Design the back of a toy puppy's head, including its neck. Datum: the head's centre; X from chin to crown, Y sideways, Z out of the face, in mm.

- The face shell meets it on an arc of 154 radius, from X -49.5 to 47.5, lowest at Z -7.5. Its screw bosses end at Z 4, at X 33 and -37, Y ±19; 2.6 x 8 screws come from behind.
- A neck yoke lies under Z -52, centred on X -6.5: a hollow 12.5 journal and, 12 either side along X, two 5.3 pins, each closed by a screw with an 8 mm head. The head turns 10 degrees each way on it.
- Two 7 mm ear pins along Y, at X 24.5, Z -5.5, are trapped between the shells, which they grip from Y ±25.5, where a friction ring presses, to a shoulder at ±28; ear bosses up to 11 across enter as far as Y ±29.3.
- Three 1 mm leads come through the journal and must withstand a tug.
- A 50 N press on the crown puts about 95 N on the neck's floor, 19.5 from the tilt axis.

The back of the head and the neck are one ABS moulding, so the neck needs no joint where the crown's load passes. Walls and floor are 2 mm, the neck's wall 2.2 mm, with a 1 mm radius round the floor's inside edge. Outside, the neck widens by 5 degrees toward the head, which serves as draft, and runs into it with a 3.5 mm blend.

The floor has a 12.9 mm hole for the journal and two arc slots, 5.5 mm wide. The yoke's pins meet the slots' ends at 10 degrees either way, which spares the leads, and the 8 mm screw heads span the slots and hold the head on.

Four tubes reach forward to the face's bosses. The screws sink in them on to 1.8 mm floors. A stepped lip, 1.2 mm high, aligns the seam. The ears' bearings are split at the seam, so their pins are simply laid in before closing. On the crown side the lip stands 2.1 mm above the pins' axis, so it would overhang a round notch for the ear's boss by 0.4 mm, an undercut that would catch in the mould. The notches for pins and bosses are therefore round only below that axis. From there their sides run up with 1 degree of draft, starting 7.4 and 11.2 mm apart. A 3 mm post, 17 mm high, stands beside the journal for tying the leads.

The model, in build123d:

```python
"""Rear head shell."""

import math
from functools import cache
from itertools import accumulate
from build123d import *

WALL = 2.0
RIB = 1.3
DRAFT = 1
LEAD_IN = 0.3
LIP_HEIGHT, LIP_FROM = 1.2, 0.95  # stepped lip in the seams
BOSS = 5.4
SCREW_HOLE = 2.9
WELL, WELL_TUBE, WELL_FLOOR, WELL_ROUND = 5.8, 8.4, 1.8, 0.3
HEAD_HALF, HEAD_SAG, CHIN = 47.5, 7.5, -49.5  # the seam is an arc from chin to crown
HEAD = [(-45.7, 19, -15.5, 24, 2.2), (-38, 27.3, -26.7, 35, 2.22), (-24, 32.3, -35.2, 42.3, 2.27), (-8, 31.5, -42, 43.7, 2.2),
        (10, 30.2, -42.5, 40.5, 2.05), (25, 29, -38.2, 35, 2.05), (37, 23.5, -28.5, 25.5, 2.05), (44.5, 13, -16, 14, 2.05)]
HEAD_WELLS, HEAD_JOINT = [(33, 19), (33, -19), (-37, 19), (-37, -19)], 4
NECK_X, NECK_END, NECK_R, NECK_TAPER, NECK_BLEND = -6.5, -52, 25.8, 5, 3.5
NECK_JOURNAL = 12.5
NECK_PINS = 12
NECK_TURN = 10
TIE_POST = (3, 17)
TIE_AT = (10, 11)
EAR_X = 24.5
EAR_RIB = (25.5, 28)
EAR_PIN = 7
EAR_SPIGOT = (7.2, 29.3, 39.5)
EAR_BOSS = 10.8
SEAM_R = (HEAD_HALF ** 2 + HEAD_SAG ** 2) / (2 * HEAD_SAG)
SIDE = Rot(90, 0, 0)


def join(*solids):
    add(list(solids))


def cut(*solids):
    add(list(solids), mode=Mode.SUBTRACT)


def lean(z0, z1, draft):
    return abs(z1 - z0) * math.tan(math.radians(draft))


def rod(at, d, z0, z1, draft=DRAFT):
    """A boss, or the pin that forms a hole: d across at its tip z0, growing with the draft toward z1."""
    tip = Plane((*at, z0), x_dir=(0.8, 0.6, 0), z_dir=(0, 0, z1 - z0))
    return Solid.make_cone(d / 2, d / 2 + lean(z0, z1, draft), abs(z1 - z0), tip) if draft else Solid.make_cylinder(d / 2, abs(z1 - z0), tip)


def spigot(at, d, z0, z1, draft=DRAFT):
    """A pin or journal with a lead-in at its tip z0."""
    pin = rod(at, d, z0, z1, draft)
    return pin.chamfer(LEAD_IN, None, [pin.edges().filter_by(GeomType.CIRCLE).sort_by(Axis.Z)[-1 if z0 > z1 else 0]])


def level_edges(shape, z):
    return shape.edges().filter_by_position(Axis.Z, z - 0.01, z + 0.01)


def mouths(shell, wells):
    """The edges in which screw wells run out into a shell's skin."""
    return [edge for edge in shell.edges().filter_by(GeomType.BSPLINE) if any(math.dist(tuple(edge @ 0.5)[:2], at) < WELL_TUBE / 2 for at in wells)]


def prism(face, z0, z1):
    return Solid.extrude(Pos(0, 0, z0) * face, (0, 0, z1 - z0))


def bar(xs, ys, z0, z1, draft=DRAFT):
    """A rib or pocket: xs by ys at its tip z0, growing with the draft toward z1."""
    (x0, x1), (y0, y1) = sorted(xs), sorted(ys)
    ends = [Wire.make_polygon([(x0 - g, y0 - g, z), (x1 + g, y0 - g, z), (x1 + g, y1 + g, z), (x0 - g, y1 + g, z)]) for z, g in ((z0, 0), (z1, lean(z0, z1, draft)))]
    return Solid.make_loft(ends, ruled=True) if draft else Solid.make_box(x1 - x0, y1 - y0, abs(z1 - z0), Plane((x0, y0, min(z0, z1))))


def about(middle, width):
    return middle - width / 2, middle + width / 2


def arc_slot(radius, angles, width, z0, z1):
    with BuildSketch() as arc:
        SlotArc(Edge.make_circle(radius, start_angle=angles[0], end_angle=angles[1]), width)
    return prism(arc.sketch.face(), z0, z1)


def curve(ts, values, odd):
    """A cubic spline through values; at the tips of a body, sizes run out straight (odd) and centres level."""
    steps = [b - a for a, b in zip(ts, ts[1:])]
    rates = [(b - a) / h for a, b, h in zip(values, values[1:], steps)]
    slopes = [0.0] * len(ts)
    for _ in range(30):
        for i in range(1, len(steps)):
            slopes[i] = (steps[i] * (3 * rates[i - 1] - slopes[i - 1]) + steps[i - 1] * (3 * rates[i] - slopes[i + 1])) / (2 * (steps[i] + steps[i - 1]))
        if odd:
            slopes[0], slopes[-1] = (3 * rates[0] - slopes[1]) / 2, (3 * rates[-1] - slopes[-2]) / 2

    def at(t):
        k = sum(t > s for s in ts[1:-1])
        u, h = (t - ts[k]) / steps[k], steps[k]
        return (1 + 2 * u) * (1 - u) ** 2 * values[k] + u * (1 - u) ** 2 * h * slopes[k] + u * u * (3 - 2 * u) * values[k + 1] + u * u * (u - 1) * h * slopes[k + 1]

    return at


def sections(rows):
    """Point (t along, turn round) on a body whose sections pass through rows (A, B, half width, fullness[, shift of the widest line])."""
    rows = [(*rows[0], *rows[0], 0, *rows[1][5:]), *rows[1:-1], (*rows[-1], *rows[-1], 0, *rows[-2][5:])]
    sizes = [((ax + bx) / 2, (ay + by) / 2, half, (ax - bx) / 2, (ay - by) / 2, n, sum(shift)) for ax, ay, bx, by, half, n, *shift in rows]
    run = [0, *accumulate(math.dist(p[:2], q[:2]) + math.dist(p[2:4], q[2:4]) + 2 * math.dist(s[:3], t[:3]) for p, q, s, t in zip(rows, rows[1:], sizes, sizes[1:]))]
    laws = [curve([r / run[-1] for r in run], column, k in (2, 3, 4)) for k, column in enumerate(zip(*sizes))]
    section = cache(lambda t: [law(t) for law in laws])

    def point(t, turn):
        x, y, half, dx, dy, n, shift = section(t)
        c, s = math.cos(math.radians(turn)), math.sin(math.radians(turn))
        r = (abs(c) ** n + abs(s) ** n) ** (-1 / n)
        across = r * c + shift * (1 - (r * c) ** 2)
        return Vector(x + dx * across, y + dy * across, half * r * s)

    return point


def lofted(rings, tolerance):
    """A solid under a smooth surface through open rings of points."""
    for ring in (rings[0], rings[-1]):
        middle = sum(ring, Vector()) / len(ring)
        normal = sum(((a - middle).cross(b - middle) for a, b in zip(ring, ring[1:])), Vector()).normalized()
        ring[:] = [p - normal * (p - middle).dot(normal) for p in ring]
    surface = Face.make_surface_from_array_of_points(rings, tol=tolerance, min_deg=3)
    first, last, one, other = surface.edges().sort_by(SortBy.LENGTH)
    ends = [Face(Wire([e, Edge.make_line(e @ 1, e @ 0)])) for e in (first, last)]
    return Solid(Shell([surface, Face.make_surface_from_curves(one, other.reversed()), *ends]))


def skin(rows, wall=0, toward=90, lift=lambda y: 0):
    """The body of rows, less a wall all round; true on the side toward that turn (0: A, 90: +Z, 180: B) and somewhat past its parting."""
    point = sections(rows)

    def inside(t, turn):
        p = point(t, turn)
        normal = (point(t + 1e-4, turn) - p).cross(point(t, turn + 0.01) - p).normalized()
        p -= normal * wall * math.copysign(1, normal.dot(2 * p - point(t, turn + 180) - p))
        return p + Vector(0, 0, lift(p.Y))

    return lofted([[inside(0.008 + 0.984 * i / 71, toward + 6 * k) for k in range(-21, 22)] for i in range(72)], 0.03)


def rim(rows, turn=0):
    """Points round the parting line of a body."""
    point = sections(rows)
    return [point(k / 40, turn) for k in range(40)] + [point(1 - k / 40, turn + 180) for k in range(40)]


def inset(points, by):
    """The face inside a smooth closed line through points, seen along Z, drawn in by so much."""
    line = Edge.make_spline([(p[0], p[1]) for p in map(tuple, points)], periodic=True)
    anticlockwise = math.copysign(1, sum((line @ (k / 60)).cross(line % (k / 60)).Z for k in range(60)))
    moved = [line @ (k / 90) + Vector(0, 0, anticlockwise * by).cross(line % (k / 90)) for k in range(90)]
    return Face(Wire([Edge.make_spline(moved, periodic=True)]))


def seam_z(x):
    return SEAM_R - HEAD_SAG - math.sqrt(SEAM_R ** 2 - x * x)


def face_side(shift=0):
    """All that lies on the face's side of the head's seam."""
    return Solid.make_cylinder(SEAM_R, 300, Plane((0, -150, SEAM_R - HEAD_SAG + shift), x_dir=(0, 0, 1), z_dir=(0, 1, 0)))


HEAD_ROWS = [(CHIN, seam_z(CHIN)), *[(x, face, x, back, half, n, (2 * seam_z(x) - face - back) / (face - back)) for x, face, back, half, n in HEAD], (HEAD_HALF, 0)]
EAR_AT = (EAR_X, seam_z(EAR_X))


@cache
def head_form(wall, rear):
    with BuildPart() as form:
        add(SIDE * skin(HEAD_ROWS, wall, 180 * rear))
        if rear:
            join(rod((NECK_X, 0), 2 * (NECK_R - wall), NECK_END + wall, -20, NECK_TAPER))
            fillet(form.faces().filter_by(GeomType.CONE).edges().filter_by(GeomType.BSPLINE), NECK_BLEND + wall)
    return form.part


def head_rim(by):
    return inset([(p.X, p.Z) for p in rim(HEAD_ROWS, 90)], by)


def ear_ribs(way):
    """The bearings of the ears' pins in the face (1) or the rear shell (-1), each tied to the wall by a web."""
    return [bar(about(EAR_X, width), (s * EAR_RIB[0], s * end), EAR_AT[1] + way * start, way * 40) for s in (-1, 1) for width, end, start in ((EAR_PIN + 4.6, EAR_RIB[1], -1), (RIB, 45, EAR_BOSS / 2 + 1.1))]


def ear_holes():
    """Notches for the ears' pins and bosses: round below the pins' axis and open upward from it, so that neither seam nor lip overhangs them."""
    holes, (x, z) = [], EAR_AT
    for d, y0, y1 in ((EAR_PIN, 24, EAR_SPIGOT[1]), (EAR_BOSS, *EAR_SPIGOT[1:])):
        r = d / 2 + 0.2
        top = r + lean(0, r, DRAFT)
        sides = [(x + r, z), (x + top, z + r), (x - top, z + r), (x - r, z)]
        notch = Face(Wire([Edge.make_three_point_arc((x - r, z), (x, z - r), (x + r, z)), *[Edge.make_line(a, b) for a, b in zip(sides, sides[1:])]]))
        holes += [SIDE * prism(notch, *ends) for ends in ((y0, y1), (-y1, -y0))]
    return holes


def neck_slot(way):
    """The arc in which a pin of the yoke limits the head's turn."""
    return Pos(NECK_X, 0) * arc_slot(NECK_PINS, about(way, 2 * NECK_TURN), BOSS + 0.1, NECK_END - 1, NECK_END + WALL + 1)


with BuildPart() as room:
    add(head_form(WALL, True))
    fillet(level_edges(room, NECK_END + WALL), WALL / 2)
    cut(*[rod(at, WELL_TUBE, HEAD_JOINT, -40) for at in HEAD_WELLS], *ear_ribs(-1))
with BuildPart() as shell:
    add(head_form(0, True))
    cut(face_side())
    cut(room.part)
    join(*(prism(head_rim(LIP_FROM + 0.1) - head_rim(WALL - 0.1), -12, 5) & face_side(-0.5) - face_side(LIP_HEIGHT)).solids())
    join(*[(rod(at, WELL_TUBE, HEAD_JOINT, -40) & face_side()).solid() for at in HEAD_WELLS])
    cut(*[rod(at, WELL, HEAD_JOINT - WELL_FLOOR, -45) for at in HEAD_WELLS])
    fillet(mouths(shell, HEAD_WELLS), WELL_ROUND)
    cut(*[rod(at, SCREW_HOLE, HEAD_JOINT + 1, HEAD_JOINT - 3, 0) for at in HEAD_WELLS], *ear_holes())
    cut(rod((NECK_X, 0), NECK_JOURNAL + 0.4, NECK_END - 1, NECK_END + 3, 0), neck_slot(0), neck_slot(180))
    join(spigot((NECK_X, TIE_AT[0]), TIE_POST[0], NECK_END + WALL + TIE_POST[1], NECK_END + WALL))

result = shell.part
```
